The lower corner of a cabin door needs stiffening. The door frame is welded from 25.4 mm square steel tube with 2 mm walls. With the datum where the axes of upright and bottom rail cross, two more rails meet the upright at 93.3 and 183.3 mm. People lift the door by its lower rails with about 100 N, often off-centre, which pulls the frame out of square. A 4 mm acrylic pane lies against the frame's back and starts 52 mm from the upright's axis; it grows with warmth. The part should cover the strip that the pane leaves open, since laser light is used inside. Twenty are needed a year.

Stiffening the corner and covering most of the open strip can be done by one thin plate on the back of the frame; two small strips in front of it close the rest. The plate is laser cut from 1.52 mm DC01, 50 mm wide and 183.3 mm high, and welded to the tubes.

Its long edges run from the upright's axis to 2 mm short of the pane, which leaves the acrylic room to grow. Alone, the plate would leave this slit of 2 mm open, and laser light could pass straight out between the rails. So two strips of the same sheet, 30 mm wide, lie in the spaces between the rails: one 66.9 mm high below the middle rail and one 63.6 mm high above it, each 0.5 mm clear of the rails. They are welded from the front to the plate and, along their full width, to the rails. They reach 15 mm past the pane's edge, which stays free to slide over them. The rails' rounded edges leave a groove beside each strip; at the strip's free end it is filled with weld and dressed flush, so that it can't lead light out under the pane. At the other end, in front of the plate, the weld between strip and plate runs on to the rails on both sides and fills the groove there too. The closed corner still has to be checked for stray light. In height the plate spans from the axis of the bottom rail to that of the top one. It ties three rails to the upright, and the frame can no longer fold at that corner.

The load is only about 100 N, so the thin sheet is ample in its own plane. The two free corners are cut off by 12.5 mm. The cuts stay within the half width of the tubes, 12.7 mm, but the tubes' edges are rounded by about 3 mm, so their flat ends at 9.7 mm. Each cut thus leaves a gap of up to 2.8 mm at its tip, which the strips and their welds to the rails close too.

The model, in CadQuery:

```python
"""Narrow door gusset.

x = 0 is the upright's axis; y = 0 is half the plate's height, 91.65 mm above the bottom rail's axis.
y points down; z = 0 is the back of the tubes, and z points into the cabin.
"""

import cadquery as cq

THIN = 1.52
INCH = 25.4
TUBE = INCH
SILL_TOP = 1000
PAD = 8
DOOR_BOTTOM = SILL_TOP + PAD + TUBE / 2
GRIP_Z = (1204, 1114)
DOOR_GUSSETS = (50, 125)
GRIP_HEIGHT = GRIP_Z[0] - DOOR_BOTTOM
RAIL_Y = [DOOR_BOTTOM + GRIP_HEIGHT / 2 - z for z in (*GRIP_Z, DOOR_BOTTOM)]  # the rails' axes, from the top one down
STRIP_X = (37, 67)  # from 13 under the plate to 15 past the pane's edge
STRIP_GAP = 0.5  # to each rail, closed by the weld
width = DOOR_GUSSETS[0]

p = (
    cq.Workplane("XY")
    .box(width, GRIP_HEIGHT, THIN, centered=(False, True, False))
    .edges("|Z and >X")
    .chamfer(width / 4)
)

# strips between the rails, which close the slit beside the pane
for upper, lower in zip(RAIL_Y, RAIL_Y[1:]):
    strip = (
        cq.Workplane("XY")
        .center(sum(STRIP_X) / 2, (upper + lower) / 2)
        .rect(STRIP_X[1] - STRIP_X[0], lower - upper - TUBE - 2 * STRIP_GAP)
        .extrude(-THIN)
    )
    p = p.union(strip)

result = p
```
